Two parallel shafts in a robot's wrist turn together through one idler between them. The same gear goes on both shafts: two a robot, 2,000 a year.

The datum is the flat housing face from which the shafts emerge.

- Shaft: 15.005 mm in diameter, ending at 16.05 mm, with a 5 × 5 × 12 mm key centred at 8 mm and an M6 thread in its end, for a screw on a flat 22 mm washer.
- A shim ring, 20 mm across, fills the first millimetre over the inner ring of the shaft's bearing. The bearing's outer ring is 32 mm across and stands still.
- Idler: 26 teeth, module 2, pressure angle 20°, with its teeth from 4 to 18 mm. Its axis is 49 mm from each shaft.
- A cover closes the space 28 mm above the datum; bosses inside it reach down to 21 mm, from 8 mm off the shaft's axis outwards.
- Peak torque 12 N·m, up to 2,740 rpm, often reversing. Play on the shaft would show at the tool.
- Grease lubrication.

At 49 mm and module 2 the pair has 49 teeth, so this gear takes 23. It is 50 mm over the tips. The tooth force is 12 / 0.023 = 520 N, which a face of 12 mm bears easily.

The teeth run from 4 to 16 mm, within the idler's. Below them a 26 mm hub reaches down to the shim and keeps the rim 4 mm off the housing and the still outer ring.

Reversing torque would work a loose bore against its key. The bore is therefore about 0.015 mm smaller than the shaft, a light press, and the thread in the shaft's end can draw the gear on. The washer seats on the shaft's end and stops the gear flush with it. That sets the height and leaves 0.05 mm over the shim, so the screw doesn't load the bearing. The keyway is broached right through.

Turned and hobbed 16MnCr5, case-hardened and ground, resists wear on teeth that carry load both ways.

The model, in build123d:

```python
"""Cross gear."""

import math
from typing import NamedTuple
from build123d import *

X = Vector(1, 0, 0)
Z = Vector(0, 0, 1)


def polar(r, angle):
    return r * math.cos(math.radians(angle)), r * math.sin(math.radians(angle))


class Gear(NamedTuple):
    """Spur teeth between two heights, the first tooth on +x."""
    module: float
    teeth: int
    start: float
    end: float

    @property
    def tip(self):
        return self.module * (self.teeth / 2 + 1)


class Key(NamedTuple):
    """DIN 6885 A parallel key; sunk: depth of its seat in the shaft; room: over it in the hub."""
    width: float
    height: float
    length: float
    sunk: float
    room: float = 0.3


def oblong(x0, y0, x1, y1, r=0):
    return [(x0, y0, r), (x1, y0, r), (x1, y1, r), (x0, y1, r)]


LEAD_IN = 0.5
NIP = 0.02
THINNED = {0.5: 0.02, 1: 0.06, 1.5: 0.06, 2: 0.075, 2.5: 0.025}
KEY_5 = Key(5, 5, 12, 3)
CROSS_GEAR = Gear(2, 23, 4, 16)
MITRE_MODULE = 2.5
ROD_D = 15


def outline(corners):
    """A flat face through corners (x, y) or (x, y, radius)."""
    ends = []
    for before, corner, after in zip([corners[-1], *corners], corners, [*corners[1:], corners[0]]):
        at, r = Vector(*corner[:2]), corner[2] if len(corner) > 2 else 0
        u, v = (Vector(*before[:2]) - at).normalized(), (Vector(*after[:2]) - at).normalized()
        half = math.radians(u.get_angle(v)) / 2
        ends.append((at + u * r / math.tan(half), at + (u + v).normalized() * (r / math.sin(half) - r), at + v * r / math.tan(half)) if r else (at,))
    edges = []
    for here, there in zip(ends, [*ends[1:], ends[0]]):
        if len(here) > 1:
            edges.append(Edge.make_three_point_arc(*here))
        if (there[0] - here[-1]).length > 1e-4:
            edges.append(Edge.make_line(here[-1], there[0]))
    face = Face(Wire(edges))
    return face if face.normal_at().Z > 0 else outline(corners[::-1])


def spun(profile, plane=Plane.XY):
    """A profile of (radius, height[, fillet]) turned about the plane's normal."""
    return Solid.revolve(plane * (Plane.XZ * outline(profile)), 360, Axis(plane.origin, plane.z_dir))


def rod(d, start, end, plane=Plane.XY):
    return Solid.make_cylinder(d / 2, end - start, plane.offset(start))


def prism(corners, start, end, plane=Plane.XY):
    return Solid.extrude(plane.offset(start) * outline(corners), plane.z_dir * (end - start))


def broken(profile, size=LEAD_IN):
    """A turned profile, listed anticlockwise, with its square outside corners chamfered."""
    out = []
    for before, at, after in zip([profile[-1], *profile], profile, [*profile[1:], profile[0]]):
        u, v = Vector(*at) - Vector(*before), Vector(*after) - Vector(*at)
        if at[0] and u.normalized().cross(v.normalized()).Z > 0.999 and min(u.length, v.length) > 2.5 * size:
            out += [(round(p.X, 4), round(p.Y, 4)) for p in (Vector(*at) - u.normalized() * size, Vector(*at) + v.normalized() * size)]
        else:
            out.append(at)
    return out


def drill(*groups):
    """Cuts groups of holes in the piece being built."""
    for h in groups:
        r, core = h.d / 2, h.core / 2
        mouth = [(0, h.sink[1]), (h.sink[0] / 2, h.sink[1]), (h.sink[0] / 2, 0)] if h.sink else [(0, 0)]
        step = [(core, -h.depth), (core, -h.drilled)] if core < r else []
        floor = [(0, -h.depth)] if h.through else [*step, (0, -h.drilled - core / math.tan(math.radians(h.point / 2)))]
        cutter = spun([*mouth, (r, 0), (r, -h.depth), *floor])
        add([h.face.location * Pos(u, v) * cutter for u, v in h.spots], mode=Mode.SUBTRACT)


def half_tooth(module, teeth, r):
    """Half the angle, in radians, that a 20 degree involute tooth covers at radius r."""
    pitch = module * teeth / 2
    involute = lambda radius: math.tan(a := math.acos(min(1, pitch * math.cos(math.radians(20)) / radius))) - a
    return (math.pi / 2 - THINNED[module] / module) / teeth + involute(pitch) - involute(r)


def cut_teeth(gear):
    """Cuts spur teeth in the blank being built."""
    root = gear.tip - 2.25 * gear.module
    low = max(root, gear.module * gear.teeth / 2 * math.cos(math.radians(20)))
    radii = [low + (gear.tip - low) * f for f in (0, 0.12, 0.36, 0.66, 1)]
    at = lambda k, side, r: (*polar(r, 360 * k / gear.teeth + side * math.degrees(half_tooth(gear.module, gear.teeth, r))), gear.start)
    gaps = []
    for k in range(gear.teeth):
        left, right = [at(k, 1, r) for r in radii], [at(k + 1, -1, r) for r in radii]
        beyond = at(k + 0.5, 0, gear.tip + gear.module)
        edges = [Edge.make_spline(left), Edge.make_spline(right), Edge.make_line(left[-1], beyond), Edge.make_line(beyond, right[-1]),
                 Edge.make_three_point_arc(at(k, 1, root), at(k + 0.5, 0, root), at(k + 1, -1, root))]
        if low > root:
            edges += [Edge.make_line(at(k, 1, root), left[0]), Edge.make_line(at(k + 1, -1, root), right[0])]
        gaps.append(Solid.extrude(Face(Wire(edges)), Z * (gear.end - gear.start)))
    add(gaps, mode=Mode.SUBTRACT)


def hub_flanks(hub):
    """Three points on each flank in a splined bore, anticlockwise round it."""
    half = lambda r: math.degrees(half_tooth(hub.module, hub.teeth, r) + THINNED[hub.module] / hub.module / hub.teeth)
    radii = [hub.tip + rise * hub.module for rise in (-1.9, -1, 0.25)]
    return [[polar(r, 360 * k / hub.teeth - sense * half(r)) for r in radii[::sense]] for k in range(hub.teeth) for sense in (1, -1)]


def cut_hub(hub):
    """Cuts splines in the bore of the piece being built."""
    flanks = hub_flanks(hub)
    edges = [edge for flank, after in zip(flanks, [*flanks[1:], flanks[0]]) for edge in (Edge.make_three_point_arc(*flank), Edge.make_line(flank[-1], after[0]))]
    add(Solid.extrude(Pos(0, 0, hub.start) * Face(Wire(edges)), Z * (hub.end - hub.start)), mode=Mode.SUBTRACT)


def mitre_flank(teeth, count):
    """Points, at the heel, of one involute flank of the tooth gap that lies on +x: from over the tip down to the root."""
    pitch = MITRE_MODULE * teeth / 2
    cone, virtual, flank = pitch * math.sqrt(2), teeth * math.sqrt(2), []
    for k in range(count):
        r = cone + 1.25 * (1 - 2 * k / (count - 1)) * MITRE_MODULE
        angle = math.pi / virtual - half_tooth(MITRE_MODULE, virtual, r)
        flank.append(Vector(pitch, r * math.sin(angle), pitch) + Vector(1, 0, -1).normalized() * (r * math.cos(angle) - cone))
    return flank


def cut_mitre_teeth(teeth):
    """Cuts straight bevel teeth in the blank being built, the first tooth on +x."""
    sections = []
    for share in (0.55, 1.04):
        left, right = ([Vector(p.X, k * p.Y, p.Z) * share for p in mitre_flank(teeth, 9)] for k in (1, -1))
        sections.append(Wire([Edge.make_spline(left), Edge.make_line(left[-1], right[-1]), Edge.make_spline(right[::-1]), Edge.make_line(right[0], left[0])]))
    gap = Solid.make_loft(sections, True)
    add([Rot(0, 0, 360 * (k + 0.5) / teeth) * gap for k in range(teeth)], mode=Mode.SUBTRACT)


def keyway_top(key, d):
    return d / 2 - key.sunk + key.height + key.room


def cut_keyway(key, d, start, end):
    add(prism(oblong(0, -key.width / 2, keyway_top(key, d), key.width / 2), start, end), mode=Mode.SUBTRACT)


def key_seat(key, d, z):
    """The floor of a key's seat on the +x side of a shaft."""
    return Plane((d / 2 - key.sunk, 0, z), Z, X)


def key_solid(key, plane=Plane.XY):
    return prism(oblong(-key.length / 2, -key.width / 2, key.length / 2, key.width / 2, key.width / 2), 0, key.height, plane)


def turned(profile, holes=(), gears=(), mitre=None, keyway=None, seats=(), groove=None, hub=None, necks=()):
    """A piece of revolution with its holes, teeth, keyway (key, bore, from, to), key seats (key, shaft, height), the splines of its hub,
    and a groove in its bore or necks round it (diameter, from, to)."""
    with BuildPart() as piece:
        revolve(Plane.XZ * outline(profile), Axis.Z)
        drill(*holes)
        for gear in gears:
            cut_teeth(gear)
        if mitre:
            cut_mitre_teeth(mitre[0])
        if groove:
            add(rod(*groove), mode=Mode.SUBTRACT)
        if keyway:
            cut_keyway(*keyway)
        if hub:
            cut_hub(hub)
        for d, *span in necks:
            add(rod(d + 6, *span) - rod(d, *span), mode=Mode.SUBTRACT)
        for key, d, z in seats:
            add(key_solid(key, key_seat(key, d, z)), mode=Mode.SUBTRACT)
    return piece.part


def rim(gear):
    return [(gear.tip, gear.start), (gear.tip, gear.end)]


CROSS_BORE = ROD_D - NIP / 2
CROSS_SPUR = dict(profile=broken([(CROSS_BORE / 2, 1), (13, 1), (13, CROSS_GEAR.start), *rim(CROSS_GEAR), (CROSS_BORE / 2, CROSS_GEAR.end)]),
                  gears=[CROSS_GEAR], keyway=(KEY_5, ROD_D, 1, CROSS_GEAR.end))

result = turned(**CROSS_SPUR)
```
